- Keeps hands and chips away from the front of a robot's shoulder joint, where stop lugs sweep past a ring of screw heads.
- Datum: joint axis and the reducer's mounting face. Angles run downward from straight ahead.
- Reducer flange: Ø440, 32 mm thick. Its rim has two M6 threads, 12 mm deep, at 0 and 60°, 16 mm from the mounting face.
- Screw heads end 48 mm from the mounting face.
- Moving lugs: reach a radius of 218 mm, and stand out from the arm to 59 mm from the mounting face.
- Moving arm: its side is 90 mm from the mounting face. Keep at least 10 mm off.
- A fixed stop begins at 92°.
- Cover at least from 10° above straight ahead to 75° below.
- The robot runs behind a fence with an interlocked gate.
- No load but a knock. 60 a year.

The flange's rim is the natural seat: a strip rolled to an inner radius of 220 mm lies against it and clears the lugs by 2 mm.

It runs from 2 to 74 mm off the mounting face. That covers the screw heads and about half the width of the lugs' path, and leaves 16 mm to the moving arm. Round the joint it spans 105°, from 20° above straight ahead to 85° below, and so ends 7° short of the fixed stop.

It doesn't keep fingers out. They fit through the 16 mm slot to the lugs, and below the strip's end a lug closes on the fixed stop in the open. A wider strip can't cure this, as it must stay 10 mm off the arm. The fence must keep people away, and whoever works at the joint first locks the drives off.

Beyond the flange the strip stands free for 42 mm. At 3 mm thick, and curved, it keeps its shape when knocked; a dent of 2 mm would already touch the lugs.

DC01 sheet rolls easily. It is laser-cut flat with its two Ø6.6 holes, rolled, and painted black.

CAD program (FreeCAD, mm):

```python
"""Guard band. About z, with straight ahead on +x; the reducer's mounting face is z = 0, and distances from it run toward -z."""

import math
import FreeCAD as App
import Part
from FreeCAD import Vector

CLEAR = {6: 6.6}  # ISO 273 medium
BIG_D, BIG_FLANGE = 440, 32  # A1 and A2
GUARD_W, GUARD_T, GUARD_FROM, GUARD_TO, GUARD_SCREWS = 72, 3, -20, 85, (0, 60)  # degrees down from the front


def polar(r, angle, z=0):
    return Vector(r * math.cos(math.radians(angle)), r * math.sin(math.radians(angle)), z)


def drilled(point, out, d, depth, above=0):
    return Part.makeCylinder(d / 2, depth + above, point - out * depth, out)


def rolled(r, t, a0, a1, z0, z1):
    """A sheet rolled to the inner radius r, from one angle to another."""
    corners = [polar(r, a0, z0), polar(r + t, a0, z0), polar(r + t, a0, z1), polar(r, a0, z1)]
    face = Part.Face(Part.makePolygon(corners + corners[:1]))
    return face.revolve(Vector(0, 0, 0), Vector(0, 0, 1), a1 - a0)


band = rolled(BIG_D / 2, GUARD_T, GUARD_FROM, GUARD_TO, -2 - GUARD_W, -2)
for a in GUARD_SCREWS:
    band = band.cut(drilled(polar(BIG_D / 2, a, -BIG_FLANGE / 2), polar(1, a), CLEAR[6], 1, GUARD_T + 1))

result = band
Part.show(result)
```
